In a robotic mower the cutter's motor sits in a round cup that hangs from a hand-turned cam. This part joins the two: it is fixed to the cup and rides on the cam. Sizes are in mm from the cup's axis and rim (z = 0, up positive).

- Cup: its rim reaches from radius 37 to 50. Three holes for 2.9 mm screws lie on radius 45.4, at 90, 210 and 330 degrees.
- Cam: an acetal sleeve between radii 24.4 and 28. Its upper edge is a helix that rises 45 a turn. It must carry the cup at 90 degrees, 3 below the rim.
- The sleeve also passes up through the part as the cup moves.
- Free height above the rim: 6.
- Load: up to 20 N, sliding, a few times a week, dry.
- 20,000 a year.

A finger has to reach inward from the rim to the cam's edge and slide there dry. I mould the part in PA6, which runs well on acetal.

It is a flat ring, 3 mm thick, that covers the rim out to radius 50. Its 62 mm bore leaves 3 mm round the cam's sleeve. At 90 degrees a nose, 6 mm wide, reaches in to radius 22.5, past the sleeve's inner edge, so it spans the whole 3.6 mm of the cam's wall.

The helix climbs at about 15 degrees where they touch. The underside of the nose is therefore a half round of 3 mm radius, which meets that slope with its round and not with a corner.

The 20 N acts about 11 mm inside the rim. Two ribs, 2.5 mm high, run back from the nose and spread past the screw behind it. A slot from above keeps the nose from being a thick lump that would sink.

The part in build123d (millimetres):

```python
"""Follower. A ring on the cup's rim, whose round nose rides on the cam; z = 0 on the rim."""

import math
from build123d import *

UP = Vector(0, 0, 1)
DRAFT = 1  # degrees, where a call gives no other; here the ribs have 0.5 and the slot 2
SCREWS = {2.9: (6.4, 2.3, 3.3), 3.5: (7.4, 2.7, 4.1), 4.2: (8.6, 3.3, 4.8)}  # thread-forming screw: boss, pilot hole, clearance hole


def lean(height, draft=DRAFT):
    return abs(height) * math.tan(math.radians(draft))


def mirrored(*solids):
    return [copy for solid in solids for copy in (solid, solid.mirror(Plane.YZ))]


def ring_of(count, radius, start=0):
    return [(radius * math.cos(math.radians(start + 360 * k / count)), radius * math.sin(math.radians(start + 360 * k / count))) for k in range(count)]


def outline(points, z=0, grow=0):
    """A closed outline through corners (x, y, radius) listed anticlockwise, grown outward."""
    edges, arcs = [], []
    for a, b, c in zip(points[-1:] + points[:-1], points, points[1:] + points[:1]):
        p = Vector(b[0], b[1], z)
        come, go = (p - Vector(a[0], a[1], z)).normalized(), (Vector(c[0], c[1], z) - p).normalized()
        turn = math.atan2(come.cross(go).Z, come.dot(go))
        out = (come + go).cross(UP).normalized()
        p += out * (grow / math.cos(turn / 2))
        r = b[2] + math.copysign(1, turn) * grow if len(b) > 2 and b[2] else 0
        reach = r * math.tan(abs(turn) / 2)
        arcs.append((p - come * reach, p - out * math.copysign(r / math.cos(turn / 2) - r, turn), p + go * reach) if r else (p,))
    for arc, following in zip(arcs, arcs[1:] + arcs[:1]):
        edges += [*([Edge.make_three_point_arc(*arc)] if len(arc) > 1 else []), Edge.make_line(arc[-1], following[0])]
    return Wire(edges)


def slab(points, tip, root, draft=DRAFT, grow=0):
    """An outline drawn along z: as given (and grown) at the height tip, and growing by its draft toward root."""
    if not draft:
        return Solid.extrude(Face(outline(points, tip, grow)), (0, 0, root - tip))
    return Solid.make_loft([outline(points, tip, grow), outline(points, root, grow + lean(root - tip, draft))], ruled=True)


def web(a, b, thick, tip, root, draft=0.5):
    """A rib from a to b in plan, thick at its tip."""
    across = Vector(b[1] - a[1], a[0] - b[0]).normalized() * (thick / 2)
    return slab([(p[0] + s * across.X, p[1] + s * across.Y) for p, s in ((a, 1), (b, 1), (b, -1), (a, -1))], tip, root, draft)


def cut(*tools):
    add(list(tools), mode=Mode.SUBTRACT)


LIGHT_SCREW = 2.9
CUP_R = 40
CUP_SIDE = 2.8
CUP_FLANGE_R = 50
CUP_FLANGE = 3
CAP_SCREWS = ring_of(3, 45.4, 90)
NOSE_R, NOSE_REACH, CAP_BORE, FOLLOWER_RIB = 3, 22.5, 62, 2.5  # the nose, at 90 degrees, is toward the mower's tail, so the play in the cup's guide lets the cutting disc under the cup hang with its front edge low

with BuildPart() as follower:
    with BuildSketch():
        Circle(CUP_FLANGE_R)
        Circle(CAP_BORE / 2, mode=Mode.SUBTRACT)
        with Locations((0, NOSE_REACH)):
            Rectangle(2 * NOSE_R, CUP_R - NOSE_REACH, align=(Align.CENTER, Align.MIN))
        with Locations(*CAP_SCREWS):
            Circle(SCREWS[LIGHT_SCREW][2] / 2, mode=Mode.SUBTRACT)
    extrude(amount=CUP_FLANGE)
    with BuildSketch(Plane.XZ.offset(CUP_SIDE + 0.6 - CUP_R)):
        Circle(NOSE_R)
        Rectangle(2 * NOSE_R, NOSE_R, align=(Align.CENTER, Align.MAX), mode=Mode.INTERSECT)
    extrude(amount=CUP_R - CUP_SIDE - 0.6 - NOSE_REACH)
    knee, ribs = CAP_BORE / 2 + 3, CUP_FLANGE + FOLLOWER_RIB
    add(mirrored(web((1.95, NOSE_REACH + 0.2), (1.95, knee + 0.5), 1.9, ribs, CUP_FLANGE - 0.5), web((1.95, knee), (7.5, CUP_FLANGE_R - 2), 1.8, ribs, CUP_FLANGE - 0.5)))
    cut(web((0, NOSE_REACH + 2), (0, CUP_R - CUP_SIDE - 2.6), 2, -0.6, ribs + 1, 2))

result = follower.part
```
